Please design the middle shell of a small servo motor. It holds the stator, passes its 2.5 Nm peak torque to the ends and sheds about 50 W.

Datum: front face on the shaft axis, z rearward.
- Front flange: spigot 49.97 mm across, 6.4 long, with O-ring, enters at z = 0.
- Rear housing: spigot 49.97 across, 4 long, with O-ring, enters at z = 91.
- Stator: steel stack 50.07 (−0.035/+0.045) outside, z = 14 to 58, inserted from the rear. Epoxy is cast round it from z = 7 to 66.8.
- Four M4 cap screws with 7 mm heads stand at z = 0 on a 63 mm circle, on the diagonals, and need key room behind them.

The flange is 55 mm square; don't stand out beyond it. The ends are clamped with up to 10 kN. Splashing water, shell up to 110 °C. 10,000 a year.

The section can stay the same over all 91 mm, so this is a 6061-T6 extrusion, sawn, bored from both ends and painted.

The screw heads shape the outside. Each corner is hollowed to R5 about its screw, 1.5 mm clear of the head. That leaves 26.5 − 25 = 1.5 mm of wall there and 2.5 mm at the middle of each side.

The bore is 50 H6 for the stack. A short land of 49.2 mm from z = 7.5 to 14 gives it a shoulder. The tightest fit, 0.115 mm, stretches the shell to 0.115/50 × 69,000 = 159 MPa on average. The pull is the same all round, and the shell acts like an even wall of about 2.7 mm, so the 1.5 mm corners see up to 159 × 2.7/1.5 = 286 MPa on a stiff stack, slightly above the alloy's yield of about 275 MPa. At the tightest fit they may yield a little. The stack limits their stretch to about 0.5%, which the alloy bears, and 275/286 = 96% of the grip stays.

The loosest fit, about 0.02 mm, is lost some 33 K above room temperature. A groove 51.2 mm across and 1.4 wide, right behind the stack, therefore lets the epoxy key in; it leaves 0.9 mm of wall in the corners. Being round, it holds the stack only along the shaft. Against turning, the epoxy's bond must hold: 2.5 Nm at 25 mm radius is 100 N, on π × 50 × 7.4 = 1,160 mm² of bore behind the groove, or under 0.1 MPa. A sound bond on bare aluminium bears many times that, so the bore must stay free of paint. Both mouths open to 50.6 mm to lead the O-rings in.

The part in build123d (millimetres):

```python
"""Stator housing."""

from math import cos, radians, sin, tan
from build123d import *

FRAME = 55
HALF = FRAME / 2
FLANK_SLOPE, RIDGE_R, LOBE_R = 10, 25, 1.2
HOLLOW_R = 5  # the corners are hollowed round the mounting screws
BLOCK_R = 1
SEAM_Y = 98
FLANGE_T = 7
MOUNT_PCD = 63
MOUNT_XY = MOUNT_PCD / 2 * cos(radians(45))
LEAD = 0.3  # lead-in chamfers
HOUSING_BORE = 50
HOUSING_STEP = 49.2
FRONT_SEAT_L = 7.5
POT_KEY = (51.2, 1.4)  # groove that the resin keys into: bottom and width
SHEET, LAYERS = 0.5, 88  # one stack, 44 long
STACK = SHEET * LAYERS
STACK_Y = 21
STACK_END = STACK_Y + STACK


def turn(point, angle):
    x, y = point[:2]
    return (x * cos(radians(angle)) - y * sin(radians(angle)), x * sin(radians(angle)) + y * cos(radians(angle)), *point[2:])


UP = (Align.CENTER, Align.CENTER, Align.MIN)


def outline_of(points, plane=Plane.XY):
    """A polygon whose corners are (x, y) or (x, y, radius)."""
    with BuildSketch(plane) as sketch:
        Polygon(*[p[:2] for p in points], align=None)
        for radius in {p[2] for p in points if len(p) > 2}:
            corners = [Vector(p[:2]) for p in points if p[2:] == (radius,)]
            fillet([v for v in sketch.vertices() if any((Vector(v) - c).length < 1e-4 for c in corners)], radius)
    return sketch.sketch


def half_section(points):
    """(radius, z) points, to revolve about z."""
    return outline_of(points, Plane.XZ)


def body_points(inset=0, top=None):
    """Four roofed flanks and four hollowed corners; top, which would make the upper half square, is not used here."""
    apex = HALF + (RIDGE_R / cos(radians(FLANK_SLOPE)) - RIDGE_R) - inset / cos(radians(FLANK_SLOPE))
    wall = MOUNT_XY - HOLLOW_R - inset
    edge = apex - wall * tan(radians(FLANK_SLOPE))
    lobe, hollow = max(LOBE_R - inset, 0.8), HOLLOW_R + inset
    if edge - wall > hollow + lobe:
        corner = [(edge, wall, lobe), (wall, wall, hollow), (wall, edge, lobe)]
    else:
        corner = [(edge, wall, lobe), (wall, wall, edge - wall - lobe - 0.05), (wall, edge, lobe)]
    quarter = [(apex, 0, RIDGE_R - inset), *corner]
    if top is None:
        return [turn(p, a) for a in (0, 90, 180, 270) for p in quarter]
    side = HALF - inset
    knee = (side - apex) / tan(radians(FLANK_SLOPE))
    lower = [turn(p, a) for a in (180, 270) for p in quarter][1:]
    return [(side, knee, RIDGE_R - inset), (side, top, BLOCK_R), (-side, top, BLOCK_R), (-side, knee, RIDGE_R - inset), *lower]


HOUSING_L = SEAM_Y - FLANGE_T
HOUSING_FRONT = [(HOUSING_BORE / 2 + LEAD, 0), (HOUSING_BORE / 2, 2 * LEAD), (HOUSING_BORE / 2, FRONT_SEAT_L), (HOUSING_STEP / 2, FRONT_SEAT_L)]
HOUSING_REAR = [(HOUSING_BORE / 2 + LEAD, HOUSING_L), (HOUSING_BORE / 2, HOUSING_L - 2 * LEAD), (HOUSING_BORE / 2, STACK_Y - FLANGE_T), (HOUSING_STEP / 2, STACK_Y - FLANGE_T)]

with BuildPart() as housing:
    extrude(outline_of(body_points()), amount=HOUSING_L)
    revolve(half_section([(0, 0), *HOUSING_FRONT, *HOUSING_REAR[::-1], (0, HOUSING_L)]), Axis.Z, mode=Mode.SUBTRACT)
    with Locations((0, 0, STACK_END - FLANGE_T)):
        Cylinder(POT_KEY[0] / 2, POT_KEY[1], align=UP, mode=Mode.SUBTRACT)

result = housing.part
```
